The front of a plotter's pen carriage carries the wheels on one side and the pen lift on the other. Count from the centre of the beam that it rolls along; the plate's back is 11.5 mm in front of that. Two M4 wheel axles pass at 24 mm to either side, 15.94 mm up. Two more are 15.94 mm down, in adjusters whose 6.4 mm collars sit 28.5 mm to either side. The lift motor (42 mm square, 22 mm pilot, M3 on a 31 mm square) stands behind, its shaft 52 mm up. In front, a 9 mm guide rail takes M3 screws at 12.5 mm down and 27.5 mm up, and a spring's anchor with a 3 mm shank goes 13 mm to the near side, 16 mm down. Two 3 mm pins act as stops: one at 7.5 mm to the far side, 23.5 mm up, the other at 12.4 mm and 59.5 mm. The second takes 21 N when the motor stalls. The build is 1,000 a year.

All neighbours mount flat, so a laser-cut plate in 5052 aluminium is enough. Axle, guide and pin holes are drilled together in one jig, because the guide must stand square to the wheels' line. Its 3 mm thickness gives the guide's M3 screws one diameter of thread and keeps the moving mass low.

The foot is 68 mm wide, which leaves just over 2 mm of metal outside the adjusters' holes. Above the wheels it narrows to a 40 mm arm for the motor and ends 73 mm up, level with the motor's edge.

The upper axles get 4.1 mm holes, close on the screws, since these two fix the carriage's height. The adjusters turn in 6.5 mm holes. A 22.4 mm hole centres the motor's pilot. The cam's stop pin stands 14.5 mm from the shaft, which leaves 1.8 mm of metal between the two holes, enough for 21 N.

The part in OpenSCAD (millimetres):

```openscad
// Front plate. z = 0 faces the beam.

$fn = 96;
eps = 0.01;

M3_CLEAR = 3.4;
AXLE_HOLE = 4.1;
RAIL = 20;
SLOT_VEE = 9.2;
WHEEL_DIAMETER = 15.4;
WHEEL_TREAD = 5.8;
WHEEL_PRELOAD = 0.06;  // set by the eccentrics
AXLE_Z = RAIL / 2 + (WHEEL_DIAMETER + WHEEL_TREAD - SLOT_VEE) / 2 - WHEEL_PRELOAD;
ECCENTRIC_THROW = 0.5;
ECCENTRIC_HOLE = 6.5;
MOTOR_HOLES = 31;
MOTOR_SEAT = 22.4;
PLATE_THICK = 3;
PLATE_WIDE = 68;
PLATE_BOTTOM = -23;
PLATE_CORNER = 6;
PLATE_SHOULDER = 21;
PLATE_NECK = 42;
PLATE_TOP = 73;
PLATE_ARM = 40;
UPPER_AXLE_X = 24;
LOWER_AXLE_X = 29;
Z_MOTOR_Z = 52;
GUIDE_PITCH = 20;
GUIDE_Z = 7.5;
BLOCK_LENGTH = 29;
BLOCK_Z = 6.5;
CAM_DIAMETER = 20;
CAM_THROW = 6;
STOP_PIN = 3;
BLOCK_STOP_X = -7.5;
OVERTRAVEL = 1;  // the block meets its pin this far over the cam's top
CAM_STOP_RADIUS = 14.5;
CAM_HOME = -10;  // the cam homes on its pin, past dead centre
CAM_STOP_ANGLE = CAM_HOME - acos((pow(CAM_STOP_RADIUS, 2) + pow(CAM_THROW, 2) - pow((CAM_DIAMETER + STOP_PIN) / 2, 2))
                                 / (2 * CAM_STOP_RADIUS * CAM_THROW));
POST_X = 13;
POST_LOW_Z = -16;
POST_HOLE = 3;

// A whole outline from its right half, listed from bottom to top as [x, y, corner radius].
function mirrored(half) = concat(half, [for (i = [len(half) - 1 : -1 : 0]) [-half[i][0], half[i][1], half[i][2]]]);

function xy(p) = [p[0], p[1]];
function unit(v) = v / norm(v);

// The arc of radius r that rounds corner p, between its neighbours a and b.
function corner_arc(a, p, b, r, steps = 24) =
    let (u = unit(a - p),
         v = unit(b - p),
         half = acos(u * v) / 2,
         centre = p + unit(u + v) * r / sin(half),
         from = p + u * r / tan(half) - centre,
         start = atan2(from[1], from[0]),
         sweep = -sign(cross(u, v)) * (180 - 2 * half))
    [for (i = [0 : steps]) centre + r * [cos(start + sweep * i / steps), sin(start + sweep * i / steps)]];

module rounded_polygon(corners) {
    n = len(corners);
    polygon([for (i = [0 : n - 1])
        each corner_arc(xy(corners[(i + n - 1) % n]), xy(corners[i]), xy(corners[(i + 1) % n]), corners[i][2])]);
}

module holes(places, diameter) {
    for (p = places)
        translate([p[0], p[1], -eps])
            cylinder(d = diameter, h = PLATE_THICK + 2 * eps);
}

UPPER_AXLES = [for (s = [-1, 1]) [s * UPPER_AXLE_X, AXLE_Z]];
ECCENTRIC_SEATS = [for (s = [-1, 1]) [s * (LOWER_AXLE_X - ECCENTRIC_THROW), -AXLE_Z]];
GUIDE_SCREWS = [for (s = [-1, 1]) [0, GUIDE_Z + s * GUIDE_PITCH]];
STOP_PINS = [[BLOCK_STOP_X, BLOCK_Z + (BLOCK_LENGTH + STOP_PIN) / 2 + OVERTRAVEL],
             [CAM_STOP_RADIUS * sin(CAM_STOP_ANGLE), Z_MOTOR_Z + CAM_STOP_RADIUS * cos(CAM_STOP_ANGLE)]];

side = PLATE_WIDE / 2;
arm = PLATE_ARM / 2;

difference() {
    linear_extrude(PLATE_THICK)
        rounded_polygon(mirrored([
            [side, PLATE_BOTTOM, PLATE_CORNER],
            [side, PLATE_SHOULDER, 2 * PLATE_CORNER],
            [arm, PLATE_NECK, 2 * PLATE_CORNER],
            [arm, PLATE_TOP, 3]
        ]));
    holes([[0, Z_MOTOR_Z]], MOTOR_SEAT);
    holes([for (x = [-1, 1], y = [-1, 1]) [x * MOTOR_HOLES / 2, Z_MOTOR_Z + y * MOTOR_HOLES / 2]], M3_CLEAR);
    holes(UPPER_AXLES, AXLE_HOLE);
    holes(ECCENTRIC_SEATS, ECCENTRIC_HOLE);
    holes(GUIDE_SCREWS, 3);  // M3
    holes([[POST_X, POST_LOW_Z]], POST_HOLE);  // H7
    holes(STOP_PINS, STOP_PIN);
}
```
